A hand-operated vacuum ball valve needs the stem that joins its knob to its ball. Volume is 1,200 a year.

Measure along the stem from the ball's centre:
- The ball is 16 mm across. Its slot is 3 mm wide, with its floor at 5.5 mm. With the valve shut, the slot lies along the flow.
- The body's 8 mm bore runs from 8.5 to 24 mm.
- A stop plate fills 24 to 28 mm. A spring pin, 3 mm thick and 12 mm long, swings in its window. It stands out on one side only, to 9 mm from the stem's axis, and points along the flow when shut. The pin limits the turn to 90° and must also keep the stem in.
- The front panel ends at 29.5 mm.
- The knob starts at 31 mm and is pressed on. Its socket is 23.5 mm deep and tapers from 8.16 mm wide and 5.22 mm high at the mouth to 7.75 by 4.81 mm at the floor, with the wide side across the flow when shut.

The stem must seal in the bore against full vacuum, with an O-ring 5.5 x 1.5. Allow 1 N m at the knob. Water and ethanol vapour reach the inner end.

One turned bar does all of it: tang, seal, stop and key. Stainless 303 machines freely and stands the vapour.

The shaft is 7.94 mm, a close running fit in the 8 mm bore. The O-ring's groove is 2 mm wide at 15 mm, well inside the bore. It leaves 1.2 mm for the 1.5 mm cord, a squeeze of 20%.

The tang is 2.9 mm thick and starts at 5.8 mm, so it never touches the slot's floor and the ball can float along the flow. Under 1 N m it sees about 62 MPa in shear, the highest in the stem and well within this steel.

The pin's hole is centred at 25.6 mm. The pin then runs 0.1 mm above the body, and vacuum cannot draw the stem in. The panel stops it from coming out.

The key is 5 mm across its flats, from 31 to 52 mm, and turned 90° from the tang to suit the knob. The socket's taper grips its last 8 mm, by up to 0.15 mm in all. A smooth key would hold the knob by that grip alone, which fades as the knob's plastic creeps. So the key's round edges have a diamond knurl, 8.13 mm across, from 42 mm to the end's chamfer at 51.5 mm, which bites 0.08 to 0.16 mm a side. It is rolled before the flats are milled; the program draws it plain, at its full width.

A small centre in the outer end supports the slender bar while it is turned. It is a 60° cone, 3 mm wide at the mouth, to fit the tailstock's point, which would touch a 90° cone only at the tip. A pilot hole of 1.25 mm, 3.4 mm deep from the end, keeps that tip clear.

CAD program (FreeCAD, mm):

```python
"""Valve stem. Its tang turns the ball; its knurled key reaches into the knob's bar. The stop pin, shut in between body and panel, keeps it in."""

import FreeCAD as App
import Part
from FreeCAD import Vector

REAR = Vector(0, 1, 0)
UP = Vector(0, 0, 1)
PANEL_T = 1.5
STOP_PIN_D = 3
VALVE_FRONT = 24
BALL_D = 16
BALL_SLOT = 3
BALL_SLOT_Z = 5.5
RING_ROOM = 1.2
STEM_D = 8
STEM_FLATS = 5
STEM_CENTRE = 3
STEM_PILOT, STEM_PILOT_DEPTH = 1.25, 3.4
STEM_KNURL, STEM_KNURL_L = 8.13, 10
STEM_SEAL_Z = 15
STOP_PLATE_T = 4
VALVE_Y = STOP_PLATE_T + VALVE_FRONT
VALVE_PIN_Z = VALVE_FRONT + STOP_PIN_D / 2 + 0.1
KNOB_GAP = 1.5
STEM_FOOT, KNOB_SEAT = BALL_SLOT_Z + 0.3, VALVE_Y + PANEL_T + KNOB_GAP
STEM_TOP = KNOB_SEAT + 21
STEM_TANG, STEM_KEY = (BALL_SLOT - 0.1, STEM_FOOT, BALL_D / 2 + 0.3), (STEM_FLATS, STEM_TOP, KNOB_SEAT)


def section(points):
    """A closed outline on XZ: the (radius, z) profile of a turned piece."""
    corners = [Vector(x, 0, z) for x, z in points]
    return Part.Face(Part.makePolygon(corners + corners[:1]))


def flats(across, end, shoulder):
    """What the cutter takes from both sides of a shaft along z."""
    return Part.makeCompound([
        Part.makeBox(across, 4 * across, abs(end - shoulder), Vector(x, -2 * across, min(end, shoulder)))
        for x in (-1.5 * across, 0.5 * across)
    ])


r, groove = STEM_D / 2 - 0.03, STEM_D / 2 - RING_ROOM
seal = [(r, STEM_SEAL_Z - 1), (groove, STEM_SEAL_Z - 1), (groove, STEM_SEAL_Z + 1), (r, STEM_SEAL_Z + 1)]
knurl_r, knurl_from = STEM_KNURL / 2, STEM_TOP - STEM_KNURL_L
knurl = [(r, knurl_from), (knurl_r, knurl_from)]  # a diamond knurl, drawn plain at its full width
chamfer = [(knurl_r, STEM_TOP - 0.5), (knurl_r - 0.5, STEM_TOP)]
pilot_r, pilot_end = STEM_PILOT / 2, STEM_TOP - STEM_PILOT_DEPTH
cone_end = STEM_TOP - (STEM_CENTRE / 2 - pilot_r) * 3 ** 0.5  # 60 degrees, for the tailstock
centre = [(STEM_CENTRE / 2, STEM_TOP), (pilot_r, cone_end), (pilot_r, pilot_end + pilot_r / 3 ** 0.5), (0, pilot_end)]
profile = section([(0, STEM_FOOT), (r, STEM_FOOT), *seal, *knurl, *chamfer, *centre])
stem = profile.revolve(Vector(0, 0, 0), UP, 360)
stem = stem.cut(flats(*STEM_TANG))
stem = stem.cut(flats(*STEM_KEY).rotated(Vector(0, 0, 0), UP, 90))
stem = stem.cut(Part.makeCylinder(STOP_PIN_D / 2, 2 * STEM_D, Vector(0, -STEM_D, VALVE_PIN_Z), REAR))

result = stem.removeSplitter()
Part.show(result)
```
